A drone's flameproof drum needs a top closure that comes off for battery work. The datum is the drum's top face.

- Drum: bore 252, at least 16 deep; face out to 314 diameter; twelve M6 threads on a 268 circle; O-ring 280 x 2 in its face.
- The bolts stand inside the O-ring. A bonded sealing washer, 6.7 x 11 x 1, under each head keeps rain out of their holes.
- The joint is a flame path: 15 mm of cylinder with 0.1 mm of diametral play, then the face up to the O-ring.
- It must lift off without prying. The drum has two plain lands for this at radius 149.5, midway between bolts, and troughs from radius 144 to 155 elsewhere.
- A satellite antenna lies flush in the middle: 41.6 diameter, 10 high, on an M10 x 1 stud 12 long.
- The battery's highest point is 27 mm below the datum.
- Explosion 8 bar, proof 12. Used in rain.
- 120 a year; every gram counts.

At 8 bar the lid is pushed up with 0.8 x π x 140² = 49 kN. A plain 6 mm plate held at the bolts would see about 1.25 x 0.8 x 134² / 6² = 500 MPa, and 750 at proof, which is above the yield of 7075.

So the lid is turned from 7075 plate and pocketed on the mill. A 2 mm skin stands on crossed ribs 20 mm deep, 4 mm wide near the middle and 3 mm further out. The ribs end level with the spigot, 11 mm above the battery. The middle stays solid, which gives the antenna its well and 12 mm of thread.

The 6 mm flange has twelve 6.6 mm holes. A trough 4 mm deep lightens it outside the seal, and is interrupted at two M6 threads. Two of the lid's own bolts, moved there, jack it off the drum.

The model, in CadQuery:

```python
"""Lid."""

import math
import cadquery as cq

LEAD_IN = 0.5
CLEAR = {3: 3.4, 4: 4.5, 5: 5.5, 6: 6.6}
LID_T = 6
DRUM_R = 149
BAND_R = 157
TROUGH_R = 149.5
TROUGH_W = 11
LID_TROUGH_DEPTH = 4
TOP_BORE_R = 126
BOLTS, LID_BOLT_R = 12, 134
JACK_ANGLE, JACK_LAND = 15, 4  # two of the lid's bolts, moved to threads between their holes, lift it off lands in the trough; degrees
SPIGOT_H, SPIGOT_WALL, FLAME_GAP = 16, 3.5, 0.05  # the gap is radial
END_SKIN = 2
ROOM_CORNER = 5
LID_RIBS = {24: 4, 72: 3}
ANTENNA_THREAD = 10
PATCH_D = 42
PATCH_H = 10


def polar(r, angle):
    return r * math.cos(math.radians(angle)), r * math.sin(math.radians(angle))


def ring(r, count, start=0):
    return [polar(r, start + 360 / count * k) for k in range(count)]


def arc_slot(r, width, start, end, depth):
    inner, outer, middle = r - width / 2, r + width / 2, (start + end) / 2
    return (
        cq.Workplane("XY")
        .moveTo(*polar(inner, start))
        .threePointArc(polar(inner, middle), polar(inner, end))
        .tangentArcPoint(polar(outer, end), relative=False)
        .threePointArc(polar(outer, middle), polar(outer, start))
        .tangentArcPoint(polar(inner, start), relative=False)
        .close()
        .extrude(depth)
    )


LID_BOLTS = ring(LID_BOLT_R, BOLTS)
JACK_HOLES = ring(TROUGH_R, 2, JACK_ANGLE)
TROUGH_ARCS = [(start + JACK_LAND, start + 180 - JACK_LAND) for start in (JACK_ANGLE, JACK_ANGLE + 180)]


def spigot(bore_r, z, way, gap=FLAME_GAP, length=SPIGOT_H, lead_in=LEAD_IN):
    """A plain flame path from its root at z to its tip."""
    r = bore_r - gap
    return [(r, z), (r, z + way * (length - lead_in)), (r - lead_in, z + way * length)]


def rooms(radius, ribs, top, depth):
    """The rooms between crossed ribs (place: width)."""
    plane = cq.Workplane("XY", origin=(0, 0, top))
    # the turn puts the cylinder's seam in a corner too small for a room
    cells = plane.circle(radius).extrude(-depth).rotate((0, 0, 0), (0, 0, 1), 45)
    for at, width in ribs.items():
        pair = plane.pushPoints([(at, 0), (-at, 0)]).rect(width, 2 * DRUM_R).extrude(-depth)
        cells = cells.cut(pair).cut(pair.rotate((0, 0, 0), (0, 0, 1), 90))
    return [cell for cell in cells.solids().vals() if cell.Volume() > 16 * ROOM_CORNER**2 * depth]


LID_TOP = [(0, LID_T), (BAND_R, LID_T), (BAND_R, LEAD_IN), (BAND_R - LEAD_IN, 0)]
LID_SPIGOT = spigot(TOP_BORE_R, 0, -1)


def lid_rooms():
    """The middle one stays solid, round the satellite antenna."""
    cells = rooms(TOP_BORE_R - SPIGOT_WALL, LID_RIBS, LID_T - END_SKIN, LID_T + SPIGOT_H)
    outer = [room for room in cells if not room.isInside((0, 0, 0))]
    return cq.Workplane(obj=cq.Compound.makeCompound(outer)).edges("|Z").fillet(ROOM_CORNER)


def make_lid():
    lid = (
        cq.Workplane("XZ")
        .polyline([*LID_TOP, *LID_SPIGOT, (0, -SPIGOT_H)])
        .close()
        .revolve(360, (0, 0, 0), (0, 1, 0))
        .faces(">Z")
        .edges()
        .fillet(1.5)
    )
    lid = lid.cut(lid_rooms())
    for start, end in TROUGH_ARCS:
        lid = lid.cut(arc_slot(TROUGH_R, TROUGH_W, start, end, LID_TROUGH_DEPTH))
    return (
        lid.faces(">Z")
        .workplane(origin=(0, 0, LID_T))
        .pushPoints(LID_BOLTS)
        .hole(CLEAR[6], LID_T)
        .pushPoints(JACK_HOLES)
        .hole(6, LID_T)
        .pushPoints([(0, 0)])
        .cboreHole(ANTENNA_THREAD, PATCH_D, PATCH_H)
    )


result = make_lid()
```
